Warm exhaust from two fans mustn't creep back into the housing that they stand out of. The housing's floor is 1 mm aluminium sheet with a window of 192 x 96 mm, corners 5 mm, through which the fans pass. A flat plastic face, 210 x 136 mm and centred over the window, lies 3.4 mm above the floor. Close this gap round the window. The floor is fitted last, from below, and is too thin to press hard against anything. The fans' thin leads come up through the gap at the middle of the front long side, within 12 mm to each side of the centre, and have to pass. Air up to 70 °C, small pressure. One per aircraft, 60 a year.

The gap is low and one side of it is thin sheet, so the seal has to be soft. Foam 5 mm thick closes to 3.4 mm, a squeeze of 32 %. That takes up unevenness in the sheet, and bends it little if the foam itself is soft: half-closed-cell EPDM sealing foam of at most 5 kPa at this squeeze, which also stands 70 °C. On the band's 4640 mm² it presses with under 25 N. Open-celled foam is as soft, but warm air would seep through it all round. Closed-cell rubber foam, at some 30 kPa, would press with 140 N and bow the floor.

Its inside follows the window, 192 x 96 mm with 5 mm corners. The band is 8 mm wide, so the outside is 208 x 112 mm and lies wholly under the plastic face. It is bonded to the floor and meets the face above as the floor is fitted.

At the middle of the front side the band is cut through over 28 mm. The leads need 24 mm, and they pass without being crushed or lifting the foam beside them. A little warm air can return there, which I accept for leads that can be laid in from the side.

It is a flat shape, cut from sheet by laser; 60 a year need no die.

The model, in build123d:

```python
"""Fan seal. It keeps the warm exhaust out of the housing, and lets the fans' leads in. Drawn free: the plastic face above the floor squeezes it by 32 %."""

from build123d import *

FAN = 92
FAN_X = 48
FAN_WINDOW = (2 * FAN_X + FAN + 4, FAN + 4)
FAN_SEAL_T = 5
FAN_SEAL_W = 8
FAN_LEAD_GAP = 28

with BuildPart() as seal:
    with BuildSketch():
        RectangleRounded(*[size + 2 * FAN_SEAL_W for size in FAN_WINDOW], 5)
        RectangleRounded(*FAN_WINDOW, 5, mode=Mode.SUBTRACT)
        Rectangle(FAN_LEAD_GAP, FAN, align=(Align.CENTER, Align.MAX), mode=Mode.SUBTRACT)
    extrude(amount=FAN_SEAL_T)

result = seal.part
```
